A technician pulls the robot's battery pack back and lifts it out by this handle, often in gloves and in the rain. The pack weighs about 7.5 kg; count double for a jerk.

The handle sits on the pack's rear wall, which is 3 mm thick there. Two 5.5 mm holes lie level with each other, 100 mm apart, and can be reached from inside the pack. Measured from the midpoint between them, the edge of a power connector begins 58 mm to one side. To the other side, a thumb screw that locks the pack stands upright past the holes' height: it is 10 mm thick there, with its axis 38 mm from the midpoint and 10 mm off the wall's outer face. It is taken out before the pack is pulled. Leave room for four gloved fingers: 80 mm wide and 25 mm thick. Sixty a year.

One 10 mm round bar of 304 stainless, bent twice, makes the whole handle. There is no weld and no paint to wear off, and the bar is comfortable to grip.

The legs stand 100 mm apart, so their outer sides are 55 mm from the middle and clear the connector by 3 mm. The thumb screw stands inside the handle and clears the leg beside it by 2 mm. Once it is out, there is 90 mm of width and 30 mm of depth inside for the glove. The bends have a 15 mm centreline radius.

Each leg is tapped M5, 10 mm deep, and screwed on from inside the pack, so nothing protrudes outside.

Double the pack's weight is 147 N, or 74 N per leg at 35 mm from the wall: 2.6 N m. In a 10 mm bar with an M5 hole that is about 28 MPa, against a yield of some 200.

The model, in FreeCAD:

```python
"""Battery handle."""

import FreeCAD as App
import Part
from FreeCAD import Vector

PITCH = {3: 0.5, 4: 0.7, 5: 0.8, 6: 1, 8: 1.25}
HANDLE_SPAN = 100
HANDLE_OUT = 30
HANDLE_D = 10


def tapped(d, depth, place):
    """tapped is blind, and drilled two pitches deeper."""
    thread = Part.makeCylinder(d / 2, depth, place)
    core = Part.makeCylinder((d - PITCH[d]) / 2, depth + 2 * PITCH[d], place)
    return thread.fuse(core)


HANDLE_BEND = 15

half, out = HANDLE_SPAN / 2, HANDLE_OUT + HANDLE_D / 2
leg = out - HANDLE_BEND
bar = half - HANDLE_BEND

handle = Part.makeCylinder(HANDLE_D / 2, 2 * bar, Vector(-bar, 0, out), Vector(1, 0, 0))
pieces = []
for side in (-1, 1):
    pieces.append(Part.makeCylinder(HANDLE_D / 2, leg, Vector(side * half, 0, 0)))
    circle = Part.makeCircle(HANDLE_D / 2, Vector(side * half, 0, leg))
    section = Part.Face(Part.Wire(circle))
    pieces.append(section.revolve(Vector(side * bar, 0, leg), Vector(0, -side, 0), 90))
handle = handle.multiFuse(pieces).removeSplitter()

for x in (-half, half):
    handle = handle.cut(tapped(5, 10, Vector(x, 0, 0)))

result = handle
Part.show(result)
```
